Please design the upper deck of a folding drone's hull. Datum: midway among the rotors, x across, y aft, in mm; all points mirror in x.

- M3 threads below: (115.8, -61.6), (35.3, 62.7), (42, 128), (42, 168), (9, 105.5).
- M3 posts above: (57, -26), (57, 142), (0, -1), (0, 88).
- Hinge spigots, 5 mm: (64, -14), 390 N sideways.
- Tabs 10 x 2, along y: x = 65 at y = 15, 65, 110; loaded, x = 15 at y = 112, 146.
- Each arm's sprung catch nose, 6.5 x 4, must lock from below at (121.5, -21.3), lying at -34°, and after 120° of folding at (41.6, 39.4). It slides under the deck between them.
- Panels stand at x = 64, forward of y = -37, and at y = -60.
- Cables are tied at (31, -25) and (0, 44).
- Hands reach plugs around (0, -22), (0, 22) and (0, 65), and the folded catch at (43, 95).

Two jobs shape this deck: it holds the hinge pins, and it is the track for the catches. I use 1.5 mm 7075-T6, drilled and routed, with the pin holes reamed to 5 mm and the surface anodised.

The catch nose travels on a circle about its hinge, so a flat arc of 66 mm outer radius and 8 mm width runs round each side. The locking slots are 4.6 mm wide for the 4 mm nose. That is 0.3 mm of play each side, enough to enter freely and still hold the arm. They are longer than the nose, because only their long sides resist folding.

The front edge is stepped in to fit between the standing panels. Large windows lie over the plugs, and one of 32 x 28 on each side lets a finger reach the folded catch. Paired slots beside each cable take its tie. The rear arm's tab slots have corner reliefs, so the tabs seat on flat ends.

The model, in build123d:

```python
"""Top plate."""

import math
from build123d import *

PLATE, HULL_PLATE = 2, 1.5
TAB = 10
SLOT_PLAY = 0.1
RELIEF = 1.8  # cutter relief at the roots of tabs and in the corners of square slots
M3_CLEAR = 3.3
SIDES = (-1, 1)
HULL_HALF = 69
POST_D = 5
WALL_X = 65
BULKHEAD_Y = -61
TOP_REAR = 177
BAND_TABS = (15, 65, 110)
TRAY_SCREW_X = 57
TRAY_POSTS = [(s * TRAY_SCREW_X, y) for s in SIDES for y in (-26, 142)]
MIDDLE_POSTS = [(0, -1), (0, 88)]  # under the packs
REAR_POSTS = [(s * 42, y) for s in SIDES for y in (128, 168)]
ARM_TIES, TIE_ANGLES = [(-31, -25), (31, -25), (0, 44)], (180, 0, 90)
SWEEP = 34
FOLD = 120
ROOT_X = 68.5
ROOT_Y = -7.4
REAR_ROOT_Y = 62
HINGE_LEAD = 8  # the hinge stands ahead of the tube's axis
ARC_R, ARC_W = 66, 8
INNER_HALF = 14
OUTER_HALF = INNER_HALF + PLATE
STOP_POST = (69.5, -OUTER_HALF - POST_D / 2)  # set against the latched arm, within its clearance holes
ROOT_CLAMPS = (61, 88)
SPIGOT_HOLE = 5
REAR_TABS = (50, 84)
BLOCK_FROM = 40
BLOCK_PLATE_SCREWS = [(3.5, s * 9) for s in SIDES]
LEVER_T = 4
LEVER_PLAY = 0.2
LEVER_ROOM = LEVER_T + LEVER_PLAY
LEVER_Y = OUTER_HALF + LEVER_ROOM / 2
NOSE_FROM = 48.5
NOSE_TO = 55
NOSE_PLAY = 0.2
GUIDE_X = sum(ROOT_CLAMPS) / 2
GUIDE_T = 6.5
BUFFER_D = 7  # silicone tube on the post that stops the folded arm
FINGER_AT = (43, 95)
FINGER_W = 32


def turned(x, y, angle, about=(0, 0)):
    c, s = math.cos(math.radians(angle)), math.sin(math.radians(angle))
    return about[0] + x * c - y * s, about[1] + x * s + y * c


def wing(along, behind, side=1):
    """The point in plan that lies so far along a front arm and so far behind its axis."""
    x, y = turned(along, behind, -SWEEP, (ROOT_X, ROOT_Y))
    return side * x, y


def swung(along, behind, fold, side):
    """The same point with the arm folded by that angle."""
    x, y = turned(along, behind + HINGE_LEAD, fold - SWEEP, wing(0, -HINGE_LEAD))
    return side * x, y


def both_sides(half):
    return half + [(-x, y) for x, y in reversed(half) if x]


HINGES = [wing(0, -HINGE_LEAD, s) for s in SIDES]
FOLD_POSTS = [swung(GUIDE_X, OUTER_HALF + GUIDE_T + BUFFER_D / 2, FOLD, s) for s in SIDES]
HULL_POSTS = [wing(*STOP_POST, s) for s in SIDES] + FOLD_POSTS + REAR_POSTS
BLOCK_HOLES = [(across, REAR_ROOT_Y + BLOCK_FROM + along) for along, across in BLOCK_PLATE_SCREWS]
REAR_CHEEK_SLOTS = [(s * (INNER_HALF + PLATE / 2), REAR_ROOT_Y + x) for s in SIDES for x in REAR_TABS]


def outline(points, radius, mode=Mode.ADD):
    """A polygon with rounded corners."""
    face = Face(Wire.make_polygon([Vector(p) for p in points]))
    face = face.fillet_2d(radius, face.vertices())
    add(face if face.normal_at().Z > 0 else -face, mode=mode)


def holes(points, d):
    with Locations(*points):
        Circle(d / 2, mode=Mode.SUBTRACT)


def windows(points, w, h, radius=2):
    with Locations(*points):
        RectangleRounded(w, h, radius, mode=Mode.SUBTRACT)


def slots(points, angle=0):
    """Slots that take the tabs of another plate."""
    with Locations(*points):
        SlotCenterToCenter(TAB - 0.3, PLATE + SLOT_PLAY, rotation=angle, mode=Mode.SUBTRACT)


def tie_slots(at, angle, apart):
    """A slot on each side of a cable that runs at that angle."""
    with Locations(*[turned(0, s * apart / 2, angle, at) for s in SIDES]):
        SlotCenterToCenter(3, PLATE + SLOT_PLAY, rotation=angle, mode=Mode.SUBTRACT)


def square_slots(points, w, h, angle):
    """Slots with flat ends, for tabs of w by h that carry load."""
    w, h = w + SLOT_PLAY, h + SLOT_PLAY
    with Locations(*points):
        Rectangle(w, h, rotation=angle, mode=Mode.SUBTRACT)
    holes([turned(i * (w - RELIEF) / 2, j * h / 2, angle, at) for at in points for i in SIDES for j in SIDES], RELIEF)


with BuildSketch() as arc:
    with Locations(HINGES[1]):
        Circle(ARC_R)
        Circle(ARC_R - ARC_W, mode=Mode.SUBTRACT)
    Polygon(HINGES[1], wing(110, -17), (170, 80), (HINGES[1][0], 80), align=None, mode=Mode.INTERSECT)
inner = WALL_X - PLATE / 2 - SLOT_PLAY
with BuildPart() as plate:
    with BuildSketch() as shape:
        outline(both_sides([(inner, BULKHEAD_Y + PLATE / 2 + SLOT_PLAY), (inner, -35.5), (66.5, -35.5), (69, -36), (72, -37.5), wing(74.5, -23),
                            wing(74.5, -13), wing(63, -12), wing(60, 9), wing(52, 26), (HULL_HALF, 24), (HULL_HALF, 119), (61, 127), (61, TOP_REAR)]), 2)
        add(arc.sketch)
        add(arc.sketch.mirror(Plane.YZ))
        fillet([v for v in shape.vertices() if any(abs(math.dist((v.X, v.Y), h) - r) < 1e-4 for h in HINGES for r in (ARC_R, ARC_R - ARC_W))], 2)
        for s in SIDES:
            outline([wing(22, -8, s), wing(46, -8, s), wing(44, 7, s), wing(14, 7, s)], 6, Mode.SUBTRACT)
            for fold in (0, FOLD):  # the catch locks the arm both open and folded
                with Locations(swung((NOSE_FROM + NOSE_TO) / 2 - 0.5, LEVER_Y, fold, s)):
                    RectangleRounded(NOSE_TO - NOSE_FROM + 4, LEVER_ROOM + 2 * NOSE_PLAY, RELIEF / 2, rotation=s * (fold - SWEEP), mode=Mode.SUBTRACT)
        holes(HULL_POSTS + BLOCK_HOLES + TRAY_POSTS + MIDDLE_POSTS, M3_CLEAR)
        holes(HINGES, SPIGOT_HOLE)
        slots([(s * WALL_X, y) for s in SIDES for y in BAND_TABS], 90)
        square_slots(REAR_CHEEK_SLOTS, TAB, PLATE, 90)
        for at, angle in zip(ARM_TIES, TIE_ANGLES):
            tie_slots(at, angle, 8)
        windows([(s * 41, -44) for s in SIDES], 28, 19, 5)  # for the fingers that close the ties
        windows([(0, -30)], 44, 43, 5)  # over the front arms' plugs
        windows([(0, 22.5)], 56, 31, 5)  # over the rear arm's plugs
        windows([(0, 62)], 46, 24, 5)  # over the autopilot
        windows([(s * FINGER_AT[0], FINGER_AT[1]) for s in SIDES], FINGER_W, FINGER_W - 4, 6)
        windows([(s * 36, 148) for s in SIDES], 28, 28, 6)
    extrude(amount=HULL_PLATE)

result = plate.part
```
